Background: a worm gearbox with its motor hangs on the side of a conveyor and turns the drive roller. This piece joins gearbox to frame and houses one of the roller's bearings.

Distances from the frame's face, along the shaft:
- Frame: four M6 threads on a 110 mm circle. A 6004 bearing (42 mm outside, 12 wide) stands 10 mm out of it and centres this piece.
- Shaft: 20 mm, with a circlip outside the bearing. The clip turns with it.
- Gearbox face at 39.5 mm: spigot 60 mm in diameter and 2.5 high, four M6 threads 11 deep on a 75 mm circle, at the same angles round the shaft as the frame's four. Gearbox and flange are joined on the bench, then pushed on together; the frame's bolts must be reachable after that.
- Load: 33 N m, peak 55; gearmotor 6 kg; 0.8 kN on the bearing.
- Yearly number: 300.

Both ends have to run true to one axis, which makes this a turned part. In 6061 it stays light on an overhanging frame, and the loads are small: 55 N m on the 75 mm circle is 370 N a screw.

The bearing's seat is 42 mm wide and 10 mm deep. Behind it the bore narrows to 32 mm, which stops the outer ring and leaves the circlip free to turn. At the other end a recess 60 mm wide and 3 mm deep takes the gearbox's spigot, so the faces meet before the spigot bottoms.

The rim is 125 mm in diameter and 7 mm thick; the hub beyond it is only 90 mm. The frame's bolts therefore stand outside the hub and can be reached with the gearbox on.

The gearbox's screws go in from the bearing's side, in 11 mm counterbores 23.5 mm deep. That leaves a grip of 16 mm, so an M6 x 25 enters the gearbox by 9.

The model, in build123d:

```python
"""Drive flange. Housing seat 6004, and the face and spigot of worm box 040."""

import math
from build123d import *

HALF = 200  # middle to the outer face of a rail
DRIVE_BEARING = (20, 27, 42, 12)  # 6004
SHOULDER_D = 32
GEAR_Y = -276
GEAR_FACE = 36.5
GEAR_SPIGOT = 60
GEAR_PCD = 75
FLANGE_L = -GEAR_Y - GEAR_FACE - HALF
DRIVE_PCD = 110
RIM_T = 7
PILOT = 2


def polar(r, angle, centre=(0, 0)):
    return centre[0] + r * math.cos(math.radians(angle)), centre[1] + r * math.sin(math.radians(angle))


def bolt_circle(d, centre=(0, 0)):
    return [polar(d / 2, angle, centre) for angle in (45, 135, 225, 315)]


def outline(*points, mode=Mode.ADD):
    """A polygon in the open sketch."""
    area = sum(a[0] * b[1] - a[1] * b[0] for a, b in zip(points, points[1:] + points[:1]))
    Polygon(*(points if area > 0 else points[::-1]), align=None, mode=mode)


def round_z(spots, d, z0, z1, mode=Mode.SUBTRACT):
    with Locations(*[(x, y, (z0 + z1) / 2) for x, y in spots]):
        Cylinder(d / 2, abs(z1 - z0), mode=mode)


def turned(*profile):
    """A body of revolution about z, from (diameter, z) corners."""
    with BuildPart() as body:
        with BuildSketch(Plane.XZ):
            outline(*[(d / 2, z) for d, z in profile])
        revolve(axis=Axis.Z)
    return body.part


GEAR_GRIP, RECESS = 16, 3  # under the heads of the worm box's screws; for its spigot
FLANGE_DS = (DRIVE_PCD + 15, GEAR_PCD + 15)


def housing_rim(rim, depth):
    """Corners of a housing seat 6004, and of the rim round it."""
    seat = DRIVE_BEARING[2]
    return [(SHOULDER_D, depth), (seat, depth), (seat, 0.5), (seat + 1, 0), (rim - 1, 0), (rim, 0.5), (rim, RIM_T - 0.5), (rim - 1, RIM_T)]


(rim, hub), recess, depth = FLANGE_DS, GEAR_SPIGOT + 0.05, DRIVE_BEARING[3] - PILOT
with BuildPart() as flange:
    add(turned(*housing_rim(rim, depth), (hub, RIM_T), (hub, FLANGE_L - 0.5), (hub - 1, FLANGE_L),
               (recess + 1, FLANGE_L), (recess, FLANGE_L - 0.5), (recess, FLANGE_L - RECESS), (SHOULDER_D, FLANGE_L - RECESS)))
    round_z(bolt_circle(DRIVE_PCD) + bolt_circle(GEAR_PCD), 6.6, 0, FLANGE_L)
    round_z(bolt_circle(GEAR_PCD), 11, 0, FLANGE_L - GEAR_GRIP)

result = flange.part
```
